Plastic pellets, blown by air, pass down the hollow swivel of a print head and must leave at its back. Heights count from the underside of the fork's crown, distances from the swivel's axis.

- Above: a hose swivel grips a 16 mm tube on the axis, its end at height 185.
- A guard tube of 33 mm bore surrounds the axis from 22 to 113. Its lowest 3 mm widen to 39. Leads of up to 8 mm share this bore.
- The crown's back, 50 mm from the axis, has a slot 34 mm wide and 20 high, open below.
- Behind the crown, a bracket plate at height 18 carries the pipe from above.
- A hose of 16 mm bore goes on at the back, within 130 mm of the axis, dipping 20°.
- Pellets must not wear it through or catch.
- 12 a year.

Both hoses fit a 16 mm tube. In the 33 mm guard that leaves 8.5 mm all round, just enough for the 8 mm leads. I choose 304 stainless with a 1 mm wall: it resists the pellets' rubbing, doesn't rust into the plastic, and can be welded to its bracket. The bore is 14 mm.

One piece, bent over a mandrel, has no joints to catch pellets. It comes down the axis, turns 90° to the back with its centreline at height 10, and dips 20° at the end. On the level stretch its top touches the bracket plate at 18.

Both bends have a radius of 32 mm, twice the diameter. Pellets want it larger, but at 34 mm the inner side of the bend would already touch the guard's mouth. After the second bend 32 mm stay straight, for the hose to grip.

The model, in CadQuery:

```python
"""Pellet pipe. Comes down the swivel's axis, and leaves through the crown's back. Here z = 0 lies 170 mm below the crown's underside."""

import math

import cadquery as cq

PELLET_PIPE = (16, 1)
PELLET_PIPE_BEND = 32
PELLET_PIPE_ZS = (180, 355)
SPOUT_Y, SPOUT_L, SPOUT_ANGLE = 86, 38, 20  # the pipe's end dips in line with the hose
SPOUT_WAY = cq.Vector(0, math.cos(math.radians(SPOUT_ANGLE)), -math.sin(math.radians(SPOUT_ANGLE)))
SPOUT_CORNER = cq.Vector(0, SPOUT_Y, PELLET_PIPE_ZS[0])
SPOUT_END = SPOUT_CORNER + SPOUT_WAY * SPOUT_L

(d, wall), (low, top) = PELLET_PIPE, PELLET_PIPE_ZS
setback = PELLET_PIPE_BEND * math.tan(math.radians(SPOUT_ANGLE / 2))  # from the spout's corner to its bend's ends
bend_end = SPOUT_CORNER + SPOUT_WAY * setback

path = (
    cq.Workplane("YZ")
    .moveTo(0, top)
    .lineTo(0, low + PELLET_PIPE_BEND)
    .tangentArcPoint((PELLET_PIPE_BEND, low), relative=False)
    .lineTo(SPOUT_Y - setback, low)
    .tangentArcPoint((bend_end.y, bend_end.z), relative=False)
    .lineTo(SPOUT_END.y, SPOUT_END.z)
)

result = (
    cq.Workplane("XY", origin=(0, 0, top))
    .circle(d / 2)
    .circle(d / 2 - wall)
    .sweep(path)
)
```
